On a pool cleaner's neck, one piece has to hold the hose swivel together and also keep an open-sided wheel hub from spreading. The owner fits it with wet hands.

Heights from the underside of the neck's shoulder, toward the hose:
- Shoulder: radius 24 mm, 0 to 4.4 mm, with an O-ring of 1.5 mm cord in a groove of radius 23 mm. The piece stops on the shoulder's top.
- Male round thread 46 × 4, 1 mm deep, from 4.4 to 16 mm.
- Swivel parts, radius 21.9 mm, turn freely inside; the top washer ends at 24.5 mm and needs 0.5 mm of end play.
- Hose spigot, 39.5 mm, turns in the outlet. Like the top washer, it is acetal.
- Wheel hub: radius 23.5 mm, top at −1 mm; it may spread by no more than 1 mm a side.
- A 100 N haul on the spigot. Chlorinated water.
- 30,000 a year.

The nut is acetal, like the spigot and washer that rub on it. Like on like wears faster than an unlike pair, but these turn slowly and wet, and even the 100 N haul presses washer and lip together with only 0.4 MPa. Pool chlorine slowly attacks acetal and can crack it where it stays stretched. Hand tightening and the O-ring stretch the nut only lightly, but the risk remains, and a nut with fine cracks must be replaced. Acetal is also tough enough to be pushed off a threaded core. That settles the process: injection moulding with a straight pull, without an unscrewing tool. The nut's thread is round and only 0.9 mm high, so stripping it stretches the nut by 0.9 / 23, about 4 %.

A lip 3 mm thick closes the top and takes the haul from the washer. It stands 0.5 mm above the stack, and its hole clears the spigot by 0.2 mm. The bore beside the swivel has radius 22.2 mm, for 0.3 mm of play.

Below the thread the skirt widens to radius 24.2 mm. There it squeezes the O-ring by a fifth, which seals the thread and keeps the nut from working loose. The running gap round the spigot has no seal and lets in a little pool water. The skirt runs on 3.5 mm past the shoulder and surrounds the hub's top, so that end can't open.

Outside, the nut is 52 mm across, with sixteen flutes for wet fingers and a plain band of 53 mm at its mouth.

CAD program (build123d, mm):

```python
"""Coupling nut. It is screwed down onto the neck's shoulder, and its skirt reaches on over the wheel's hub.

Its mouth lies at z = 0, 3.5 mm below the shoulder's underside, and z runs toward the hose. Names in _S are stations along the neck,
on which that underside lies at 388.5.
"""

import math
from build123d import *

SEAT = 0.2
END_PLAY = 0.5
SHOULDER_S = 388.5
SHOULDER_LAND = 1.2
NUT_CORD = 1.5
THREAD_D, PITCH, RIDGE_R, THREAD_DEPTH, THREAD_PLAY = 46, 4, 1.2, 0.9, 0.1
NUT_S, NUT_R, BAND_R, BAND_H = 385, 26, 26.5, 6
FLUTES, FLUTE_R, FLUTE_DEPTH, FLUTE_Z = 16, 3, 1.1, 7
SPIGOT_D = 39.5
RACE_S, NUT_LIP_T, WASHER_T = 404.5, 3, 2
BALL_D = 3.5
SPIGOT_FLANGE_T = 3
RING_GROOVE, SQUEEZED = 1.35 * NUT_CORD, 0.8 * NUT_CORD  # width of the O-ring's groove, and height of the squeezed cord between groove and skirt
THREAD_S = SHOULDER_S + RING_GROOVE + 2 * SHOULDER_LAND
SKIRT_R = THREAD_D / 2 + SQUEEZED
SPIGOT_S = RACE_S + BALL_D
WASHER_S = SPIGOT_S + SPIGOT_FLANGE_T
NUT_H = WASHER_S + WASHER_T + END_PLAY + NUT_LIP_T - NUT_S


def thread(radius, start):
    """Four turns of a round right-hand ridge, whose centre begins on the +x side at a height."""
    with BuildPart() as turn:
        with BuildLine():
            Helix(PITCH, PITCH, radius)
        with BuildSketch(Plane.XZ), Locations((radius, 0)):
            Circle(RIDGE_R)
        sweep(is_frenet=True)
    return [Pos(0, 0, start + k * PITCH) * turn.part for k in range(4)]


root_r, hole_r, lip = THREAD_D / 2 + THREAD_PLAY, SPIGOT_D / 2 + SEAT, NUT_H - NUT_LIP_T
room_r, start, end = root_r - THREAD_DEPTH, THREAD_S - NUT_S, RACE_S - NUT_S
under = math.sqrt((2 * RIDGE_R) ** 2 - (2 * RIDGE_R - THREAD_DEPTH + THREAD_PLAY) ** 2)
with BuildPart() as ridge:  # it bears under the ridge of the neck's thread
    add(thread(room_r + RIDGE_R, start + PITCH / 2 - under))
    with BuildSketch(Plane.XZ):
        Polygon((0, start + 1.5), (room_r - 0.2, start + 1.5), (root_r + 0.4, start + 0.2), (root_r + 0.4, end - 0.6), (room_r - 0.2, end - 1.9), (0, end - 1.9), align=None)
    revolve(axis=Axis.Z, mode=Mode.INTERSECT)
with BuildPart() as flute:
    with Locations((0, 0, FLUTE_Z + FLUTE_R)):
        Sphere(FLUTE_R)
        Cone(FLUTE_R, FLUTE_R + 0.6, NUT_H, align=(Align.CENTER, Align.CENTER, Align.MIN))
with BuildPart() as nut:
    with BuildSketch(Plane.XZ) as wall:
        Polygon((SKIRT_R + 0.6, 0), (BAND_R, 0), (BAND_R - 0.1, BAND_H - 0.5), (NUT_R, BAND_H), (NUT_R - 0.8, NUT_H), (hole_r, NUT_H), (hole_r + 0.1, lip),
                (room_r - 0.1, lip), (room_r, end + 1), (root_r, end), (root_r + 0.13, start), (SKIRT_R - 0.04, start), (SKIRT_R + 0.08, 1), align=None)
        fillet(wall.vertices().group_by(Axis.Y)[-1].sort_by(Axis.X)[-1], 3)
    revolve(axis=Axis.Z)
    add(ridge.part)
    with PolarLocations(NUT_R + FLUTE_R - FLUTE_DEPTH, FLUTES, 180 / FLUTES):
        add(flute.part, mode=Mode.SUBTRACT)

result = nut.part
```
